Each arm end of a quadcopter needs a guard that meets the obstacle first in a 30 N knock. With the motor axis and the arm's underside as datum, the arm is 7.5 mm thick and 16 mm wide, and ends in a pad about 29 mm across with four rounded lobes. Notches about 11.2 mm from the axis lie at the pad's outer end and both sides. A 7 mm hole for the motor's shaft runs through the arm on the axis. M3 motor screws come from below at 45°, anywhere from 8 to 11.3 mm radius. The ground is 4.5 mm below the arm, and the motor and its leads need the arm's top free. The guard should hold by itself until the motor is fitted. 40,000 a year, used in grit and wet grass.

The guard has to stretch on and absorb knocks, and 40,000 a year justifies a mould, so it is injection-moulded in TPU.

It is a cup pushed on from below, 0.2 mm smaller than the pad all round, so it grips the lobes. A 0.3 mm chamfer at the mouth starts it. The rim ends 6.6 mm up the arm's side, below its top face.

The 3 mm floor leaves 1.5 mm to the ground, slightly less than the height of an M3 button head, so the craft may stand on its motor screws. Its four slots, 3.5 mm wide, match the range of the motor screws, which then hold the guard for good. The middle stays closed and keeps grit from the shaft. The cost is that the screws clamp through soft material and may relax, which needs a test.

Beyond the arm's tip an open hoop with a 2.8 mm wall reaches 23.8 mm from the axis. It has about 8 mm of free space behind its tip to fold into, and weighs less than a solid nose.

CAD program (CadQuery, mm):

```python
"""Motor guard. A soft cup that is stretched onto the motor pad from below, with a hoop that takes knocks on the tip. The buyer's motor screws pass through its floor.
The origin is on the motor axis at the guard's underside, 3 mm below the arm's; x points outward along the arm."""

import math
import cadquery as cq

CORNER_R = 1.5                      # inside corner of the arm pad's notches
ARM_W = 16
MOTOR_SLOT = (8, 11.3)              # radii: M3 motor patterns on 16 and 19 circles and on a 16 square
LOBE_NOTCH = 10.7
LOBE_SHOULDER = (4.5, 14.9)
LOBE_TIP = 12.7
LOBE_HEEL = (-12, 13)
NECK_X = -17
DRAFT = 0.6
SHUT_LEAN = 4                       # faces on which the mould's halves close
GUARD_FLOOR = 3
GUARD_H = 9.6
GUARD_WALL = 1.3
GUARD_END = -21
GUARD_GRIP = 0.2                    # the cup is so much smaller than the pad all round, and is stretched over it
GUARD_LEAD = 0.3                    # chamfer round the cup's mouth
GUARD_SLOT_W = 3.5
GUARD_NOTCH = 12.5
GUARD_SHOULDER = (4.1, 16.3)
GUARD_EDGE = [(GUARD_END, ARM_W / 2 + GUARD_WALL, 0), (-17.5, ARM_W / 2 + GUARD_WALL, 5.5), (-12.7, 14.2, 5), (-GUARD_SHOULDER[0], GUARD_SHOULDER[1], 4.5),
              (0, GUARD_NOTCH, 0.5), (*GUARD_SHOULDER, 4.5), (16.5, 13, 18), (23.8, 4.2, 10)]
HOOP_WINDOW = [(GUARD_NOTCH, 0, 0.5), (*GUARD_SHOULDER[::-1], 4.5), (14.6, 10.8, 0.6), (21, 2.8, 5)]
GUARD_RIM = cq.Plane(origin=(0, 0, GUARD_H), xDir=(1, 0, 0), normal=(0, 0, -1))


def slope(degrees):
    return math.tan(math.radians(degrees))


def both_ends(half):
    """A whole outline from its half on +y."""
    return [*half, *[(x, -y, *rest) for x, y, *rest in reversed(half) if y]]


def rounded(corners):
    """The outline through corners (x, y, radius), drawn on the guard's rim."""
    wire = cq.Wire.makePolygon([(x, y, GUARD_H) for x, y, _ in corners], close=True)
    for x, y, radius in corners:
        if radius:
            corner = cq.selectors.NearestToPointSelector((x, y, GUARD_H)).filter(wire.Vertices())
            wire = wire.fillet2D(radius, corner)
    return cq.Workplane(GUARD_RIM).add(wire).toPending()


MOTOR_PAD = both_ends([(NECK_X, ARM_W / 2, 7), (*LOBE_HEEL, 4), (-LOBE_SHOULDER[0], LOBE_SHOULDER[1], 3.5), (0, LOBE_NOTCH, CORNER_R),
                       (*LOBE_SHOULDER, 3.5), (LOBE_TIP, LOBE_TIP, 2.5), (*LOBE_SHOULDER[::-1], 3.5), (LOBE_NOTCH, 0, CORNER_R)])


def motor_slots(width):
    return (
        cq.Workplane("XY")
        .polarArray(sum(MOTOR_SLOT) / 2, 45, 360, 4)
        .slot2D(MOTOR_SLOT[1] - MOTOR_SLOT[0] + width, width)
    )


open_end = GUARD_END - 2 * GUARD_WALL


def guard_body():
    """The guard's outer shape, without its hollows."""
    beyond_end = (
        cq.Workplane("XZ")
        .polyline([(GUARD_END, GUARD_H), (open_end, GUARD_H), (open_end, 0), (GUARD_END + GUARD_H * slope(SHUT_LEAN), 0)])
        .close()
        .extrude(ARM_W, both=True)
    )
    return rounded(both_ends(GUARD_EDGE)).extrude(GUARD_H, taper=DRAFT).cut(beyond_end)


window = rounded(both_ends(HOOP_WINDOW)).extrude(GUARD_H, taper=DRAFT)
cup = (
    rounded([*MOTOR_PAD, (open_end, -ARM_W / 2, 0), (open_end, ARM_W / 2, 0)])
    .offset2D(-GUARD_GRIP)
    .extrude(GUARD_H - GUARD_FLOOR, taper=DRAFT)
)


def on_cup(edge):
    middle = cq.Vertex.makeVertex(*edge.positionAt(0.5).toTuple())
    return middle.distance(cup.val()) < GUARD_GRIP


guard = (
    guard_body()
    .cut(window)
    .cut(cup)
    .edges(">Z")
    .filter(on_cup)
    .chamfer(GUARD_LEAD)
    .cut(motor_slots(GUARD_SLOT_W).extrude(GUARD_FLOOR))
)

result = guard
```
